This beam crosses the lower ring of an underwater vehicle's cage and carries two thrusters. One piece serves bow and stern, with both ends' holes: 60 a year.

Datum: beam centre, on the floor plate; x along the beam, y toward the vehicle's middle.

- Ring: 25 mm stainless tubes along y, axes at x = ±296, z = 12.5.
- Equipment stands at z = 14.
- Thrusters: at x = ±198, two M6 screws 18 mm apart, their line turned 30° from the beam, inboard screw nearer the vehicle's middle. Each pushes 100 N at z = 122, 30° off y.
- Camera column: 42 mm foot centred at (−28, 7), four M5 at ±12 in x and ±7 in y.
- Float bolts: M8 at x = ±150, with 18 mm sleeves under the seat.
- Anode studs: M8 at x = −28 and −104.
- Two cables: tied down near x = 116.
- Stern tether anchor: fixed to the outer side at mid-beam and to the ring's stern, which share its pull of 2,100 N outward.

Sea water.

The beam must fill 14 mm of height, offer a flat top and leave room below it for the float bolts' sleeves. A channel open downward does that. It is laser-cut from 2.5 mm stainless 316 and folded.

The column's foot reaches 7 + 21 = 28 mm off centre, so the web is 56 mm wide. The bends leave 46 mm of it flat, so the foot overhangs one bend by 5 mm; its screws, at y = 0 and 14, still clamp it on the flat. Sideways, the tether's whole pull would bend it at about 2,100 × 592 / 4 / 2,560 = 121 MPa.

Each thruster acts 108 mm above the web and twists the beam with 100 × cos 30° × 0.108 = 9.4 N m. An open channel is soft in twist: the shear stress is about 59 MPa. I therefore run web and flanges right out to the ring and cope both to the tube, so that the whole section can be welded and its ends can't warp freely.

Three 30 mm holes save weight between the mounts. Two 6 mm holes, 22 mm apart, take the cable tie.

CAD program (OpenSCAD, mm):

```openscad
// Lower member, drawn upside down: z = 0 is the top, on which equipment stands; z runs down, and y away from the vehicle's middle.
// Its thrusters twist it, so the flanges too are welded to the hoop, and are coped to it

$fn = 96;
eps = 0.01;

// ISO 273 medium
CLEAR_5 = 5.5;
CLEAR_6 = 6.6;
CLEAR_8 = 9;

CAGE_ANODE_X = [28, 104];
HOOP_D = 25;
UPPER_HOOP_X = 318;
HOOP_INSET = 22;
LOWER_HOOP_X = UPPER_HOOP_X - HOOP_INSET;
MEMBER_W = 56;
MEMBER_H = 14;
MEMBER_T = 2.5;
LIGHTENING_D = 30;
LOWER_MEMBER_Y = 216;
COPE_L = 5;
LOWER_BOLT_X = 150;
DECK_TIE_X = 116;
TIE_HOLE = 6;
TIE_HOLE_PITCH = 22;
LOWER_DUCT = [252, 122];
LOWER_SPLAY = 30;
LOWER_POST_AT = 87;
DUCT_Z = 195;
POST_HOLE_X = 9;
TILT_Y = -234;
MODULE = 0.8;
TEETH = 50;
WORM_D = 10;
WORM_X = (MODULE * TEETH + WORM_D) / 2;
CASE_T = 48;
COVER_T = 4;
COLUMN_FOOT = [7, 12];
CASE_BACK_X = -CASE_T - COVER_T;

// Thruster posts and camera column, in the plan of the member
POST_BACK = DUCT_Z - LOWER_POST_AT;
POST = [LOWER_DUCT[0] - POST_BACK * sin(LOWER_SPLAY),
        LOWER_DUCT[1] + POST_BACK * cos(LOWER_SPLAY) - LOWER_MEMBER_Y];
COLUMN = [CASE_BACK_X + CASE_T / 2, -TILT_Y - WORM_X - LOWER_MEMBER_Y];

POST_FEET = [for (sx = [-1, 1], s = [-1, 1])
    [sx * POST[0] + s * POST_HOLE_X * cos(LOWER_SPLAY),
     POST[1] + sx * s * POST_HOLE_X * sin(LOWER_SPLAY)]];
COLUMN_FEET = [for (sx = [-1, 1], sy = [-1, 1])
    COLUMN + [sy * COLUMN_FOOT[1], sx * COLUMN_FOOT[0]]];
FLOAT_BOLTS = [for (s = [-1, 1]) [s * LOWER_BOLT_X, 0]];
ANODE_STUDS = [for (x = CAGE_ANODE_X) [-x, 0]];

LOWER_FLANGE_X = LOWER_HOOP_X - HOOP_D / 2 + COPE_L;
COPE_Z = MEMBER_H - HOOP_D / 2;

LOWER_MEMBER_HOLES = [
    [CLEAR_6, POST_FEET],
    [CLEAR_5, COLUMN_FEET],
    [CLEAR_8, concat(FLOAT_BOLTS, ANODE_STUDS)],
    [LIGHTENING_D, [for (x = [-68, 25, 65]) [x, 0]]],
    [TIE_HOLE, [for (s = [-1, 1]) [DECK_TIE_X + s * TIE_HOLE_PITCH / 2, 0]]]
];

// A trough with rounded bottom corners, inset from the member's outside.
module trough(inset, top) {
    w = MEMBER_W / 2;
    r = 2 * MEMBER_T;
    hull() {
        for (s = [-1, 1])
            translate([s * (w - r), r])
                circle(r - inset);
        translate([inset - w, r])
            square([2 * (w - inset), top - r]);
    }
}

// A channel, open toward its float.
module member_section() {
    difference() {
        trough(0, MEMBER_H);
        trough(MEMBER_T, MEMBER_H + 1);
    }
}

difference() {
    rotate([90, 0, 90])
        linear_extrude(2 * LOWER_FLANGE_X, center = true)
            member_section();

    for (s = [-1, 1])
        translate([s * LOWER_HOOP_X, 0, COPE_Z])
            rotate([90, 0, 0])
                cylinder(d = HOOP_D, h = 2 * MEMBER_W, center = true, $fn = 192);

    for (holes = LOWER_MEMBER_HOLES, place = holes[1])
        translate([place[0], place[1], -eps])
            cylinder(d = holes[0], h = 2 * MEMBER_T);
}
```
